We need the floor of a battery compartment in a pallet stacker. The compartment is 213 mm long between two upright walls and 780 wide between the side plates; the floor is welded to both walls. Below it run two legs, 120 wide, centred 250 each side of the middle.

Take x from the front wall and y from the middle.

- A 250 kg battery stands on two roller tracks, each held by M6 screws at y ±250, on x 40.5 and 172.5. The screws reach 10 mm into the floor.
- Two end stops keep it in: M8 screws at x 53 and 160, y ±345, reaching 13 mm in.
- Water or spilt acid must run out, clear of the legs.

There is no access from below once the truck stands on its wheels. Build rate: 200 a year.

The floor carries the battery across the gap between the legs and holds screws that can be reached only from above. A plain rectangle of S355, 213 × 780 × 20 mm, does both. It is laser cut, then drilled and tapped in a jig.

Between the legs it spans 380 mm. Even with the whole battery at mid-span, where the drain leaves 183 mm of the width, the stress is 2,450 × 380 / 4 / 12,200 = 19 MPa, so bending does not set the thickness. The threads need at least 13 mm, and 20 mm holds them in full without nuts underneath.

The four M6 threads for the tracks and four M8 threads for the stops go right through, so the taps run out freely. A 30 mm drain sits in the middle, clear of both legs.

The model, in CadQuery:

```python
"""Bay floor. x is the truck's: the front wall's face, from which the brief measures, is at x = 222."""

import cadquery as cq

HALF, SIDE_T, WALL_T = 400, 10, 12
INSIDE = HALF - SIDE_T
BULKHEAD_X, REAR_WALL_X = 210, 435  # their front faces
FLOOR_T = 20
TRACK_SPAN = 132
SIDES = (-1, 1)

BATTERY_X = (BULKHEAD_X + WALL_T + REAR_WALL_X) / 2
TRACK_X = (BATTERY_X - TRACK_SPAN / 2, BATTERY_X + TRACK_SPAN / 2)
TRACK_SCREWS = [(x, y) for x in TRACK_X for y in (-250, 250)]
BATTERY_STOP_SCREWS = [(x, side * 345) for x in (275, 382) for side in SIDES]

floor = (
    cq.Workplane("XY", origin=(BATTERY_X, 0, 0))
    .box(REAR_WALL_X - BULKHEAD_X - WALL_T, 2 * INSIDE, FLOOR_T, centered=(True, True, False))
    .faces(">Z")
    .workplane(origin=(0, 0, 0))
    .pushPoints(BATTERY_STOP_SCREWS)
    .hole(8)
    .pushPoints(TRACK_SCREWS)
    .hole(6)
    .pushPoints([(328, 0)])
    .hole(30)  # drain
)

result = floor
```
